A bench centrifuge needs a floor that closes its body from below and carries the feet. Heights are from the bench, y points rearward, the origin is the rotor axis; millimetres.
- Body's lower edge: z 10, outer radius 78 in front, inner radius 75.5; flat back at y 84, inner face y 82. Straight flanks leave the round as tangents, 20° behind the x axis, and run in to the back; the corners there have radius 8, inside and out.
- Five bosses, 6 across, end at z 45, at (±55, ±25) and (0, −46). Screws are 2.9 x 9.5 with 5.5 heads and must bite about 7 deep.
- The motor hangs on soft mounts over the origin. Its rear boss, 10 across, rests at z 24 and must be caught after 1 mm when a user pushes down with 20 N. Its shaft end needs clearance.
- A springy latch tongue hangs in front, its foot at z 42.3 and back face at y −68.45. Stop it after 2 mm.
- Four rubber feet snap into 5 mm holes in a 2.5 mm plate, whose underside is at z 2.5.
- About 4 W of motor heat needs air.
- 20,000 a year.

Everything this floor does can be drawn in one direction, so it is an ABS moulding with a straight pull.

The bosses end 35 mm above the seam while the screws are only 9.5 mm long. Each screw therefore goes up inside a hollow post, with 2 mm walls, and its head bears 2.5 mm below the post's top. That leaves 7 mm of thread in the boss. Hollow posts also avoid thick sections that would sink.

A sixth post under the motor ends at z 23, which gives the 1 mm of free sinking. Its 3.2 mm hole clears the shaft end.

The front post carries a fin, 2.2 mm thick at its root, whose edge stands 2 mm behind the tongue's foot.

A lip 3 mm high locates the body with 0.2 mm of clearance at the front and sides. Ten slots of 30 x 2 mm let in air, about 590 mm² in all.

The part in CadQuery (millimetres):

```python
"""Base."""

import math
import cadquery as cq

WALL = 2.5
CORE_DRAFT = 0.6
BODY_R = 78
BASE_INSET = 0.6
BASE_Z = 2.5
SEAM_Z = 10
BACK, TAIL_ANGLE, CORNER_R = 84, 20, 8  # flat back
CLEAR_D = 3.2
FRONT_POST, POST_Z, POST_R = -46, 45, 5.5
POSTS = [(x, y) for x in (-55, 55) for y in (-25, 25)] + [(0, FRONT_POST)]
FEET = [(-40, -34), (40, -34), (-38, 62), (38, 62)]
FOOT_NECK = 5
VENTS, VENT_PITCH, VENT = [(22, 0), (0, 48)], 5, (30, 2)  # air enters through the base
TONGUE_Y = -69.2
TONGUE_Z = 42.3
TONGUE_T = 0.95
TONGUE_TRAVEL = 2
CAN_L = 37.8
MOTOR_Z = 64.3
REAR_BOSS_L, REST_GAP = 2.5, 1  # pushing the rotor on sinks the drive by REST_GAP, on to a post of the base
REST_Z = MOTOR_Z - CAN_L - REAR_BOSS_L - REST_GAP


def sin(angle):
    return math.sin(math.radians(angle))


def cos(angle):
    return math.cos(math.radians(angle))


def tan(angle):
    return math.tan(math.radians(angle))


def polar(r, angle):
    return r * cos(angle), r * sin(angle)


BASE_POSTS = [(x, y, POST_Z) for x, y in POSTS] + [(0, 0, REST_Z)]


def plan(r, z, back):
    """The body seen from above: round in front, with tangents to a flat back."""
    x, y = polar(r, TAIL_ANGLE)
    end = x - (back - y) * tan(TAIL_ANGLE)
    # Centre of the rounded back corner, and the start, middle and end of its arc
    cx, cy = end - CORNER_R * tan((90 - TAIL_ANGLE) / 2), back - CORNER_R
    start, middle, finish = [
        (cx + dx, cy + dy)
        for dx, dy in (polar(CORNER_R, a) for a in (TAIL_ANGLE, (TAIL_ANGLE + 90) / 2, 90))
    ]
    return (
        cq.Workplane("XY", origin=(0, 0, z))
        .moveTo(-x, y)
        .threePointArc((0, -r), (x, y))
        .lineTo(*start)
        .threePointArc(middle, finish)
        .lineTo(-finish[0], finish[1])
        .threePointArc((-middle[0], middle[1]), (-start[0], start[1]))
        .close()
        .val()
    )


def base_plan(inset, z):
    return plan(BODY_R - inset, z, BACK - inset)


def loft(*plans):
    return cq.Workplane(obj=cq.Solid.makeLoft(list(plans), True))


def make_base():
    floor, lip = BASE_Z + WALL, SEAM_Z + 3
    base = (
        loft(base_plan(4, BASE_Z), base_plan(BASE_INSET, SEAM_Z - 1.5), base_plan(BASE_INSET, SEAM_Z))
        .faces("<Z")
        .edges()
        .fillet(5)
    )
    base = base.union(loft(base_plan(WALL + 0.2, SEAM_Z), base_plan(WALL + 0.4, lip)))  # locating lip
    hollow = loft(base_plan(5.2, floor), base_plan(4, lip)).faces("<Z").edges().fillet(3)
    base = base.cut(hollow)

    # Fin on the front post, which stops the pressed tongue
    stop = TONGUE_Y - 0.2 + TONGUE_T + TONGUE_TRAVEL - (TONGUE_Z - floor) * tan(CORE_DRAFT)
    fin = (
        cq.Workplane("XY", origin=(0, 0, floor))
        .polyline([(-1.1, stop), (1.1, stop), (1.1, FRONT_POST), (-1.1, FRONT_POST)])
        .close()
        .extrude(POST_Z - floor - 0.2, taper=CORE_DRAFT)
    )
    base = base.union(fin)

    # Hollow posts for the screws and under the motor, whose shaft the hole clears; holes for the feet and vents
    for x, y, top in BASE_POSTS:
        foot = cq.Vector(x, y, BASE_Z)
        post = cq.Solid.makeCone(POST_R + 0.6, POST_R, top - BASE_Z, foot)
        bore = cq.Solid.makeCone(POST_R - 1.4, POST_R - 2, top - WALL - BASE_Z, foot)
        hole = cq.Solid.makeCylinder(CLEAR_D / 2, top, foot)
        base = base.union(cq.Workplane(obj=post)).cut(cq.Workplane(obj=bore)).cut(cq.Workplane(obj=hole))

    bottom = cq.Workplane("XY", origin=(0, 0, BASE_Z))
    feet = bottom.pushPoints(FEET).circle(FOOT_NECK / 2).extrude(WALL)
    vents = (
        cq.Workplane("XY", origin=(0, 0, BASE_Z))
        .pushPoints([(x + i * VENT_PITCH, y) for x, y in VENTS for i in range(-2, 3)])
        .slot2D(*VENT, angle=90)
        .extrude(WALL)
    )
    return base.cut(feet).cut(vents)


result = make_base()
```
